Inside a robot vacuum cleaner, a deck roofs the bay of the slide-out tank and carries fan and pump. Datum: body centre, y rearward, heights from the floor.

- It lies on bay walls at x ±91 to 93, tops 49 up. Chassis posts at (±100, 56) and (±100, 98) end 34 up.
- The seated tank's top is at 47.6. 3 mm foam, squeezed by a third, seals it round a 110 × 50 mm filter at (0, 78) and a water port at (55, 130), pushing up with about 37 N.
- The body's roof is 75 up; its round wall is 169 from the centre, inside.
- In front, the main brush's housing floats up. Its shield, x ±41.4, then rises past the deck as far back as y 1.6, and two ribs at x ±64 stop against the deck's underside.
- Fan: inlet 24 mm at (−38, 78); feet 59 up at (7, 78), (−30, 122), (−75, 52). Keep fingers out.
- Pump feet, 59 up: (39, 84), (71, 84). Exhaust duct feet: (−88, 116.5), (−29, 146).
- The tank's latch, 16 mm wide, catches at y 150. A sensor board, 12 × 8 mm, glued on top at (70, 31), feels the tank's magnet.
- 2.9 mm screws; hose of 3 mm bore.
- 100,000 a year.

The foam pushes up with 37 N for as long as the tank is in, and a flat plastic sheet 180 mm wide would slowly bow and leak. So the 2 mm plate gets ribs 9 mm high, and four pillars pass the load on to the roof at 75 mm. ABS, injection moulded, does this in one piece.

With the underside at 49 mm, grooves 0.55 mm deep leave 1.95 mm for the 3 mm foam: 35% squeeze. They also keep it from being pushed aside. Two runners come down to 0.25 mm above the tank and hold it level.

Four wells reach down to the chassis posts. Seven bosses lift fan, pump and duct to 59 mm. The fan's inlet has three bars, with 5.6 mm between them and 6.3 mm from the outer two to the rim, against fingers. A nipple of 4.2 mm takes the hose, and the rear edge of a slot catches the latch.

The model, in FreeCAD:

```python
"""Deck."""

import math
import FreeCAD as App
import Part
from FreeCAD import Vector

WALL = 2
DRAFT, LEAST_DRAFT = 0.7, 0.55
ROOT = 0.5
HANDS = {"left": 1, "right": -1}
SIDES = tuple(HANDS.values())
PILOT, CLEAR, BOSS = 2.3, 3.2, 6.2  # for 2.9 screws
BODY_R = 171
WAIST = 49  # seam between chassis and top cover
CEILING = 75
GLUE_PLAY = 0.2


def polar(centre, distance, angle):
    return centre[0] + distance * math.cos(math.radians(angle)), centre[1] + distance * math.sin(math.radians(angle))


SHIELD_X = 41.4
BAY_X = 91
TANK_FRONT = 12
TANK_RIM = 45.6
TANK_TOP = TANK_RIM + WALL
LATCH_W = 20
LATCH_BARB = (144, 150)
FILTER = (110, 50, 12)
FILTER_CORNER = 3
FILTER_Y = 78
TANK_SENSOR = (70, 31)
TANK_SENSOR_SIZE = (12, 8)
WATER_PORT = (55, 130)
DECK_TOP, DECK_WELL_Z, DECK_BOSS_TOP, DECK_NOTCH = WAIST + WALL, 34, 59, 3
DECK_SCREWS = [(s * 100, y) for y in (56, 98) for s in SIDES]
DECK_RIB_H, DECK_SPINE_X, DECK_RIBS = 9, 18, [(-BAY_X, BAY_X, 8), (-BAY_X, 18, 36), (18, BAY_X, 58), (-22, BAY_X, 122)]  # x from, x to, y
DECK_PILLARS = [(-44, 36), (DECK_SPINE_X, 58), (DECK_SPINE_X, 122), (-16, 122)]  # bear on the top cover
GASKET_GROOVE = 0.55
NIPPLE = 4.2
NIPPLE_BORE = 2.3
FAN = (-38, FILTER_Y)
FAN_INLET = 24
FAN_SCREWS = [polar(FAN, 45, a) for a in (0, 80, 215)]
DUCT_SCREWS = [(-87.8, 116.5),
    (-28.8, 146)]
PUMP_SCREWS = [(39, 84), (71, 84)]


def block(x0, x1, y0, y1, z0, z1, radius=0):
    """An upright block, its vertical edges rounded by the radius."""
    box = Part.makeBox(abs(x1 - x0), abs(y1 - y0), z1 - z0, Vector(min(x0, x1), min(y0, y1), z0))
    if radius:
        box = box.makeFillet(radius, [e for e in box.Edges if e.BoundBox.ZLength > 0.1])
    return box


def centred(at, width, height, z0, z1, radius=0):
    return block(at[0] - width / 2, at[0] + width / 2, at[1] - height / 2, at[1] + height / 2, z0, z1, radius)


def hull(a, p, b, q, z):
    """The taut outline round two circles given as centre and radius."""
    way = math.degrees(math.atan2(b[1] - a[1], b[0] - a[0]))
    turn = math.degrees(math.acos((p - q) / math.dist(a, b)))

    def at(centre, radius, angle):
        return Vector(*polar(centre, radius, angle), z)

    return Part.Face(Part.Wire([
        Part.Arc(at(a, p, way + turn), at(a, p, way + 180), at(a, p, way - turn)).toShape(),
        Part.LineSegment(at(a, p, way - turn), at(b, q, way - turn)).toShape(),
        Part.Arc(at(b, q, way - turn), at(b, q, way), at(b, q, way + turn)).toShape(),
        Part.LineSegment(at(b, q, way + turn), at(a, p, way + turn)).toShape(),
    ]))


def drafted(points, z0, z1, draft=DRAFT):
    """The right-angled outline, counterclockwise, lies at z0 and narrows by the draft on its way to z1."""
    up = Vector(0, 0, 1)
    inset = (z1 - z0) * math.tan(math.radians(draft))
    low = [Vector(x, y, z0) for x, y in points]
    high = []
    for before, p, after in zip(low[-1:] + low[:-1], low, low[1:] + low[:1]):
        step = (p - before).normalize() + (after - p).normalize()
        high.append(p + up * (z1 - z0) + up.cross(step) * inset)
    return Part.makeLoft([Part.makePolygon(ring + ring[:1]) for ring in (low, high)], True)


def pegs(points, d, z0, z1, draft=DRAFT):
    """Round pegs, d across at z0."""
    height = abs(z1 - z0)
    way = Vector(0, 0, 1 if z1 > z0 else -1)
    if not draft:
        return [Part.makeCylinder(d / 2, height, Vector(*p, z0), way) for p in points]
    end = d / 2 - height * math.tan(math.radians(draft))
    return [Part.makeCone(d / 2, end, height, Vector(*p, z0), way) for p in points]


def pilots(points, d, z0, z1):
    """Cored holes for thread-forming screws, which enter at z0."""
    return pegs(points, d + 0.06, z0, z1, LEAST_DRAFT)


def filter_plan(grow, z0, z1):
    return centred((0, FILTER_Y), FILTER[0] + 2 * grow, FILTER[1] + 2 * grow, z0, z1, FILTER_CORNER + grow)


WATER_GASKET = (15, 6.6)
FILTER_GASKET = (0.5, 4.5)

deck = block(-BAY_X - 2.5, BAY_X + 2.5, 0, 190, WAIST, DECK_TOP, 3)
deck = deck.multiFuse([hull((x, y), 6, (x * 0.9, y), 8, WAIST).extrude(Vector(0, 0, WALL)) for x, y in DECK_SCREWS])
deck = deck.common(Part.makeCylinder(BODY_R - WALL - 0.5, WALL, Vector(0, 0, WAIST)))
deck = deck.cut(block(-SHIELD_X - 1, SHIELD_X + 1, -DECK_NOTCH, DECK_NOTCH, WAIST, DECK_TOP))  # way for the brush housing's shield
deck = deck.removeSplitter()

deck = deck.multiFuse(pegs(DECK_SCREWS, 10.4, WAIST, DECK_WELL_Z)).removeSplitter()
deck = deck.cut(pegs(DECK_SCREWS, 7, DECK_TOP, DECK_WELL_Z + WALL))
deck = deck.cut(pegs(DECK_SCREWS, CLEAR, DECK_WELL_Z, DECK_TOP, 0))

# runners that hold the tank down
deck = deck.multiFuse([block(s * 78, s * 79.4, TANK_FRONT + 4, 140, TANK_TOP + 0.25, WAIST) for s in SIDES]).removeSplitter()

# ribs: their common outline, less the bays between them
half = 0.8
front, low, middle, back = [y for x0, x1, y in DECK_RIBS]
back_end = DECK_RIBS[-1][0] - 0.5
outline = [
    (-BAY_X - half, front - half),
    (BAY_X + half, front - half),
    (BAY_X + half, 136),
    (BAY_X - half, 136),
    (BAY_X - half, back + half),
    (back_end, back + half),
    (back_end, back - half),
    (DECK_SPINE_X - half, back - half),
    (DECK_SPINE_X - half, low + half),
    (-BAY_X + half, low + half),
    (-BAY_X + half, 108),
    (-BAY_X - half, 108),
]
bays = [
    (-BAY_X + half, DECK_SPINE_X - half, front + half, low - half),
    (DECK_SPINE_X + half, BAY_X - half, front + half, middle - half),
    (DECK_SPINE_X + half, BAY_X - half, middle + half, back - half),
]
ribs = drafted(outline, DECK_TOP - ROOT, DECK_TOP + DECK_RIB_H)
ribs = ribs.cut([
    drafted([(x0, y0), (x1, y0), (x1, y1), (x0, y1)], DECK_TOP - ROOT, DECK_TOP + DECK_RIB_H, -DRAFT)
    for x0, x1, y0, y1 in bays
])
deck = deck.fuse(ribs).removeSplitter()

# Rounds the edges in which the ribs meet the plate
roots = []
for edge in deck.Edges:
    c = edge.CenterOfMass
    if abs(c.z - DECK_TOP) < 0.001 and abs(c.x) < BAY_X + 1 and front - 1 < c.y < 137:
        roots.append(edge)
deck = deck.makeFillet(ROOT, roots)

deck = deck.multiFuse(pegs(DECK_PILLARS, BOSS + 0.2, DECK_TOP, CEILING, LEAST_DRAFT)).removeSplitter()
deck = deck.cut(pegs(DECK_PILLARS, 3.6, CEILING, DECK_TOP, LEAST_DRAFT))

deck = deck.fuse(centred(TANK_SENSOR, *[side + 2.8 for side in TANK_SENSOR_SIZE], DECK_TOP, DECK_TOP + 1.2)).removeSplitter()
deck = deck.cut(centred(TANK_SENSOR, *[side + GLUE_PLAY for side in TANK_SENSOR_SIZE], DECK_TOP, DECK_TOP + 1.2))

groove = filter_plan(FILTER_GASKET[1] + 0.3, WAIST, WAIST + GASKET_GROOVE)
groove = groove.cut(filter_plan(FILTER_GASKET[0] - 0.3, WAIST, WAIST + GASKET_GROOVE))
deck = deck.cut(groove)
deck = deck.cut(pegs([WATER_PORT], WATER_GASKET[0] + 0.6, WAIST, WAIST + GASKET_GROOVE, 0))

bosses = FAN_SCREWS + DUCT_SCREWS + PUMP_SCREWS
deck = deck.multiFuse(pegs(bosses, BOSS, DECK_TOP, DECK_BOSS_TOP)).removeSplitter()
deck = deck.cut(pilots(bosses, PILOT, DECK_BOSS_TOP, DECK_TOP - 0.5))
deck = deck.multiFuse(pegs([WATER_PORT], NIPPLE, DECK_TOP, DECK_TOP + 6)).removeSplitter()
deck = deck.cut(pegs([WATER_PORT], NIPPLE_BORE, WAIST, DECK_TOP + 6, 0))

# its bars keep a finger from the impeller
inlet = Part.makeCylinder(FAN_INLET / 2 + 2, WALL, Vector(*FAN, WAIST))
inlet = inlet.cut([centred((FAN[0] + k * 7, FAN[1]), 1.4, 2 * FAN_INLET, WAIST, DECK_TOP) for k in (-1, 0, 1)])
deck = deck.cut(inlet)
deck = deck.cut(block(-LATCH_W / 2, LATCH_W / 2, LATCH_BARB[0] - 2, LATCH_BARB[1] + 0.15, WAIST, DECK_TOP))

result = deck.removeSplitter()
Part.show(result)
```
